A brake disc has to turn with a forearm's upright steel post, and this part joins the two. Datum: the post's axis at the part's underside. The post is 80 mm in diameter there. The disc, 255 mm across and 4 mm thick with a 153 mm bore, lies against the underside and must come off for replacement; it has six holes for M6 on a 176 mm circle, the first at 30 degrees. Above the disc, the fixed brake caliper reaches in to 105 mm from the axis. Inside the disc's bore, a guard tube and a stop dog hang from this part. Braking and the end stop each load it with up to 160 N m. Indoors, 40 a year.

I make this a plain ring, laser-cut from 6 mm S355 and welded to the post through an 80.3 mm bore. Steel of this grade welds well to the post, and the guard tube and dog can be welded under it.

Its outside is 194 mm. That leaves 6 mm of metal beyond the M6 threads and still clears the caliper by more than 8 mm as it turns.

The threads are in the ring, so the disc comes off downward without nuts above. Six millimetres of plate give a full diameter of M6 thread. At 160 N m each of the six screws carries about 0.3 kN across, which the clamped joint takes easily. The threads are cut after welding, because the heat would pull them out of place.

CAD program (CadQuery, mm):

```python
"""Disc flange."""

import cadquery as cq

ELBOW_DISC_PCD = 176
DISC_FLANGE_T = 6
POST_D = 80

result = (
    cq.Workplane("XY")
    .circle(ELBOW_DISC_PCD / 2 + 9)
    .circle((POST_D + 0.3) / 2)
    .extrude(DISC_FLANGE_T)
    .faces(">Z")
    .workplane(origin=(0, 0, DISC_FLANGE_T))
    .polarArray(ELBOW_DISC_PCD / 2, 30, 360, 6)
    .hole(6)
)
```
